Two arms carry the door of a wafer pod opener, and one air cylinder, midway and lower down, moves both. Design the part that joins them to its rod. It should also close the gap at the rear of the carriage when the door is back.

The datum is on the rod's axis, in the plane of the arms' rear faces. The arms have M4 threads 33 mm to each side, 56 and 82 mm above the datum. The rod is 8 mm thick and ends 2 mm behind that plane. A shoulder screw in its end has a 5.5 × 3.1 mm shoulder and an 8.5 mm head. The rod must be free to find its place by 0.5 mm sideways.

The rod pushes with up to 188 N and pulls with 158 N.

The carriage's side walls stand 55 mm to each side. Rail ends narrow this to 45 mm between 45 and 64 mm up. A sheet edge lies 19 mm below, and another cover starts 92 mm above. 300 a year.

The rod pushes 56 mm below the nearest screws, so the plate bends there: 188 × 56 = 10,500 N mm. At that line it is 86 mm wide, less two 4.5 mm holes, and 5 mm thick. The stress is 10,500 / (77 × 5² / 6) = 33 MPa, easy for 6061-T6.

The outline fills the gap. It is 106 mm wide at the foot, 2 mm short of each side wall, and narrows to 86 mm to pass the rail ends by 2 mm.

For the rod there is a 10 mm seat, 2 mm deep, with a 6.5 mm hole behind it. The 5.5 mm shoulder floats 0.5 mm each way. Its 3.1 mm length clamps nothing, because the floor is 3 mm thick.

It is milled from plate: outline and holes from behind, then turned over for the seat. The seat is why I do not cut it from sheet.

The model, in FreeCAD:

```python
"""Arm tie. Joins the arms to the piston rod, and shuts the back of the carriage while the pod is open.

The brief's datum is at (0, 100, 34) here; y points to the rear and z up.
"""

import FreeCAD as App
import Part
from FreeCAD import Vector

BACK = Vector(0, 1, 0)
FRONT = Vector(0, -1, 0)
SIDES = (-1, 1)
RETRACT_OVERTRAVEL = 2  # the cylinder's stroke that is left when the door is shut
GUIDE_15 = dict(w=15, h=10, pitch=40, block_w=32, block_l=58.8, top=16, under=4, holes=(25, 25))
CHEEK_X = 55
RETRACT_RAIL_Z = 90
ARM_T = 12
ARM_BACK = 100
TIE_T, TIE_HALF, TIE_FOOT_HALF, TIE_BOTTOM, TIE_WAIST, TIE_TOP = 5, 43, 53, 19, (68, 78), 125
ARM_X = CHEEK_X - GUIDE_15["top"] - ARM_T / 2
BRIDGE_Z = 8
BRIDGE_T = 10
RETRACT_W = 32
ROD_SEAT_D = 10
SHOULDER_D = 5.5
RETRACT_Z = BRIDGE_Z + BRIDGE_T + RETRACT_W / 2
COUPLER_FLOAT = 0.5
CLEARANCE = {2: 2.4, 3: 3.4, 4: 4.5, 5: 5.5, 6: 6.6, 8: 9}

ROD_SEAT_AT = Vector(0, ARM_BACK + RETRACT_OVERTRAVEL, RETRACT_Z)
TIE_SCREW_D = 4
TIE_SCREWS = [Vector(s * ARM_X, ARM_BACK + TIE_T, RETRACT_RAIL_Z + z) for s in SIDES for z in (0, 26)]


def drill(shape, d, depth, points, way):
    return shape.cut([Part.makeCylinder(d / 2, depth, p, way) for p in points])


def symmetric(*half):
    """All corners (x, z, radius) of an outline, from those of its right half, going up."""
    return [*half, *[(-x, z, radius) for x, z, radius in reversed(half)]]


def along_y(corners, y0, y1):
    """Extrudes an outline in (x, z), and rounds its corners."""
    points = [Vector(x, y0, z) for x, z, radius in corners]
    shape = Part.Face(Part.makePolygon(points + points[:1])).extrude(Vector(0, y1 - y0, 0))
    for r in sorted({radius for x, z, radius in corners}):
        middles = [Vector(x, (y0 + y1) / 2, z) for x, z, radius in corners if radius == r]
        edges = [e for e in shape.Edges if any(e.CenterOfMass.distanceToPoint(m) < 0.01 for m in middles)]
        shape = shape.makeFillet(r, edges)
    return shape


part = along_y(symmetric((TIE_FOOT_HALF, TIE_BOTTOM, 4), (TIE_FOOT_HALF, TIE_WAIST[0], 4), (TIE_HALF, TIE_WAIST[1], 6.5), (TIE_HALF, TIE_TOP, 4)), ARM_BACK, ARM_BACK + TIE_T)
part = drill(part, CLEARANCE[TIE_SCREW_D], TIE_T, TIE_SCREWS, FRONT)
part = drill(part, SHOULDER_D + 2 * COUPLER_FLOAT, TIE_T, [ROD_SEAT_AT], BACK)
part = drill(part, ROD_SEAT_D, RETRACT_OVERTRAVEL, [ROD_SEAT_AT], FRONT)  # the rod's end finds its own place in here

result = part
Part.show(result)
```
